- Floor of a four-wheeled indoor teaching robot; everything else is fixed to it.
- Datum: centreline, midway between axles at y ±100; +y is rearward. Sizes in mm.
- Wheels fill x beyond ±93, y ±51 to ±149. A wall must meet the floor before the front wheels.
- M3 screws:
  - drives, below: x ±43 and ±67, y ±84 and ±116
  - roof pillars: (±63.5, -5), (±60.5, 145.5), (±22, 17.5)
  - wall supports: (±60, 54 and 70), (±49.5, 140), (±21, 135.5)
  - driver board: (±48, 17 and 61)
- M2.5 screws, computer: (±43, 71 and 129).
- Battery to hold down: 111 × 68, 38 high, 560 g, centred at (0, -27).
- Side walls: tabs 14 × 1.5, outer faces x ±73, centred at y 135.
- Motor leads with 14 × 4.5 plugs rise at (0, -80) and (0, 90).
- Load: 141 N mid-span. Cooling air leaves downward. Keep it light.
- 1,200 a year.

All the interfaces lie in one plane, so a flat plate does the job without a bend. I laser-cut it from 4 mm 6061-T6 and powder coat it.

With 141 N in the middle of the 200 mm wheelbase, the moment is 7,050 N mm. The narrowest section keeps about 75 mm of metal: 7,050/(75 × 4²/6) = 35 MPa. Treated as a plain strip, it sags 0.9 mm; at 3 mm thickness it would sag 2.0 mm.

The plate is 157 mm wide at the axles, which leaves 14.5 mm to each wheel there, and 194 mm wide between them. Two horns reach about 18 mm ahead of the front wheels and take the bump.

Four windows save mass. The battery covers the one beneath it, so the air leaves by the other three. Slots round the battery take straps. The 22 mm lead holes leave room for grommets that still pass the plugs, and pairs of slots beside them form bridges for cable ties.

The part in CadQuery (millimetres):

```python
"""Base plate."""

import cadquery as cq

LENGTH = 320
WHEELBASE = 200
TAIL_Y = 152
BUTTON_H = 1.65
BUMPER_Y = TAIL_Y + BUTTON_H - LENGTH
M25_HOLE = 2.9
M3_HOLE = 3.4
WHEELS = {"front right": (-1, -1, -1, 16, 15), "front left": (1, -1, 1, 5, 15), "rear right": (-1, 1, 1, 37, 70), "rear left": (1, 1, -1, 20, 15)}
BASE_T = 4
BASE_CORNER = 5
BASE_HALF = [(37, -157), (71.5, BUMPER_Y - 0.9), (88, -150), (78.5, -127), (78.5, -67), (97, -44), (97, 44), (78.5, 67), (78.5, TAIL_Y)]
GROMMETS = [(0, -80), (0, 90)]
GROMMET_HOLE = 22
TIE_X, TIE_BRIDGE, TIE_SLOT = 25, 5, (18, 8)  # each lead is tied down on a bridge between two slots
TIES = [(side * TIE_X, GROMMETS[end > 0][1]) for side, end, *_ in WHEELS.values()]
BASE_WINDOWS, WINDOW_CORNER = [(0, -27, 100, 54), (0, 45, 84, 38), (0, -112, 50, 32), (0, 117, 62, 22)], 3  # x, y, length, width; the battery covers the first, and the cooling air leaves by the others
BRACKET_HOLES = [(x, y) for x in (43, 67) for y in (-16, 16)]  # x from the centreline, y from the axle
SEAM_Y = 62
WALL_SCREW_PITCH = 16
WALL_FOOT_X = 60
BODY_HALF = 73
PANEL_FOOT_Y = 135
PANEL_FOOT_L = 14
TAB_PLAY = 0.4
REAR_T = 3
REAR_Y = TAIL_Y - REAR_T
REAR_SCREWS = [(s * 49.5, 104) for s in (-1, 1)]  # x, z
SWITCH_FOOT_SCREW = 9
SWITCH_SCREW_X = 21
SWITCH_Y = TAIL_Y - 7.5
PILLARS = [(s * x, y) for x, y in ((63.5, -5), (60.5, 145.5)) for s in (-1, 1)]
MAST_Y = 24
MAST_HEELS = [(s * 22, -6.5) for s in (-1, 1)]  # only the heels have holes in this plate, for two of the roof pillars
MAST_PILLARS = [(x, MAST_Y + y) for x, y in MAST_HEELS]
BATTERY, BATTERY_Y = (111, 68, 38), -27
STRAP_X = 32
STRAP_W = 16
STRAP_SLOT = 4
BOARD_Y = 39
BOARD_HOLES = [(s * 48, t * 22) for s in (-1, 1) for t in (-1, 1)]
COMPUTER_Y = 93
COMPUTER_HOLES = [(s * 43, y) for s in (-1, 1) for y in (-22, 36)]  # 86 x 58


def both_sides(half):
    """A whole outline from the points of its +x half."""
    return [*half, *[(-x, y) for x, y in reversed(half)]]


def windows(points, length, width, corner):
    """Cutters for rounded rectangular openings centred on the points."""
    return cq.Workplane("XY").pushPoints(points).rect(length, width).extrude(BASE_T).edges("|Z").fillet(corner)


BRACKET_SCREWS = [(side * x, end * WHEELBASE / 2 + y) for side, end, *_ in WHEELS.values() for x, y in BRACKET_HOLES]
WALL_FEET = [(s * WALL_FOOT_X, SEAM_Y + t * WALL_SCREW_PITCH / 2) for s in (-1, 1) for t in (-1, 1)]
REAR_FEET = [(s * x, y - SWITCH_FOOT_SCREW) for x, y in ((REAR_SCREWS[1][0], REAR_Y), (SWITCH_SCREW_X, SWITCH_Y)) for s in (-1, 1)]
BOARD_POSTS = [(x, BOARD_Y + y) for x, y in BOARD_HOLES]
COMPUTER_POSTS = [(x, COMPUTER_Y + y) for x, y in COMPUTER_HOLES]
TIE_SLOTS = [(x, y + t * (TIE_BRIDGE + TIE_SLOT[1]) / 2) for x, y in TIES for t in (-1, 1)]
SIDE_STRAPS = [(s * STRAP_X, BATTERY_Y + t * (BATTERY[1] + STRAP_SLOT) / 2) for s in (-1, 1) for t in (-1, 1)]
END_STRAPS = [(s * (BATTERY[0] + STRAP_SLOT) / 2, BATTERY_Y) for s in (-1, 1)]
PANEL_TABS = [(s * (BODY_HALF - STRAP_SLOT / 2 + TAB_PLAY), PANEL_FOOT_Y) for s in (-1, 1)]

plate = (
    cq.Workplane("XY")
    .polyline(both_sides(BASE_HALF))
    .close()
    .extrude(BASE_T)
    .edges("|Z")
    .fillet(BASE_CORNER)
    .faces(">Z")
    .workplane(origin=(0, 0, 0))
    .pushPoints([*BRACKET_SCREWS, *PILLARS, *MAST_PILLARS, *WALL_FEET, *REAR_FEET, *BOARD_POSTS])
    .hole(M3_HOLE)
    .pushPoints(COMPUTER_POSTS)
    .hole(M25_HOLE)
    .pushPoints(GROMMETS)
    .hole(GROMMET_HOLE)
    .pushPoints(PANEL_TABS)  # side panels' tabs
    .rect(STRAP_SLOT, PANEL_FOOT_L + 2 * TAB_PLAY)
    .cutThruAll()
)
for x, y, length, width in BASE_WINDOWS:
    plate = plate.cut(windows([(x, y)], length, width, WINDOW_CORNER))
plate = plate.cut(windows(TIE_SLOTS, *TIE_SLOT, WINDOW_CORNER))
# battery straps
plate = plate.cut(windows(SIDE_STRAPS, STRAP_W + 3, STRAP_SLOT, 1))
plate = plate.cut(windows(END_STRAPS, STRAP_SLOT, STRAP_W + 3, 1))

result = plate
```
